The back of a clinic cart has an opening through which a control box is fitted and serviced. A removable cover is needed.

- The opening is 300 mm wide and 470 mm high, in a flat plastic wall.
- Six M4 rivet nuts surround it, at 162.5 mm either side of its middle and at heights of -220, 0 and +220 mm. Their heads stand 1 mm proud of the wall.
- The box inside draws up to 220 W, and its warm air must escape here. Cool air enters through grilles at the front.
- Staff brush against the cover and wipe it, so it should have no sharp edges.
- One per cart, 100 carts a year.

A flat cover needs no mould. It is routed from 4 mm ABS sheet, which is stiff enough between six screws and needs no paint.

At 350 x 520 mm it overlaps the opening by 25 mm all round, which covers the rivet nuts. It rests on their heads, 1 mm off the wall. The screw holes are 4.5 mm, to allow for the scatter of nuts set in a plastic wall.

Warm air rises, so the vents sit in the upper half: two columns of eight slots, each 100 x 6 mm. Together they open about 95 cm². Ten millimetres of sheet remain between the rows, which keeps the panel stiff. The outer edge is rounded to 3 mm and the corners to about 24 mm, so that they catch neither clothing nor a cloth. The outer rims of the sixteen slots are rounded to 1 mm, since a cloth can catch on square ones as it is wiped across. This takes the sheet between the rows down to 8 mm at its outer face only.

The model, in CadQuery:

```python
"""Back panel. Z is the height over the floor, and Y points out of the cart's back.

The opening's middle is at X = 0, Z = 652, and the wall's face at Y = 400. The panel is drawn on that face; fitted, it stands 1 mm further out.
"""

import cadquery as cq

CLEAR = {2: 2.4, 2.5: 2.9, 3: 3.4, 4: 4.5, 6: 6.6, 10: 11}
CART_BACK = 400
HATCH = (300, 470)
HATCH_Z = 652
HATCH_LAP = 25
HATCH_T = 4
ROUND = 6
BACK_SLOT = (100, 6)
BACK = cq.Plane.named("XZ", origin=(0, CART_BACK, HATCH_Z))


def back_bolts():
    return [(side * (HATCH[0] + HATCH_LAP) / 2, row * (HATCH[1] / 2 - 15)) for side in (-1, 1) for row in (-1, 0, 1)]


def back_opening(lap, depth):
    return (
        cq.Workplane(BACK)
        .rect(HATCH[0] + 2 * lap, HATCH[1] + 2 * lap)
        .extrude(-depth)
        .edges("|Y")
        .fillet(2 * ROUND + lap / 2)
    )


def back_vents(depth):
    return (
        cq.Workplane(BACK)
        .center(0, HATCH[1] / 4)
        .rarray(120, 16, 2, 8)
        .slot2D(*BACK_SLOT)
        .extrude(-depth)
    )


p = back_opening(HATCH_LAP, HATCH_T).faces(">Y").edges().fillet(HATCH_T - 1)
p = p.cut(back_vents(HATCH_T))
p = p.newObject(p.faces(">Y").val().innerWires()).edges().fillet(1)  # the slots' outer rims, so that no cloth catches
p = p.cut(cq.Workplane(BACK).pushPoints(back_bolts()).circle(CLEAR[4] / 2).extrude(-HATCH_T))

result = p
```
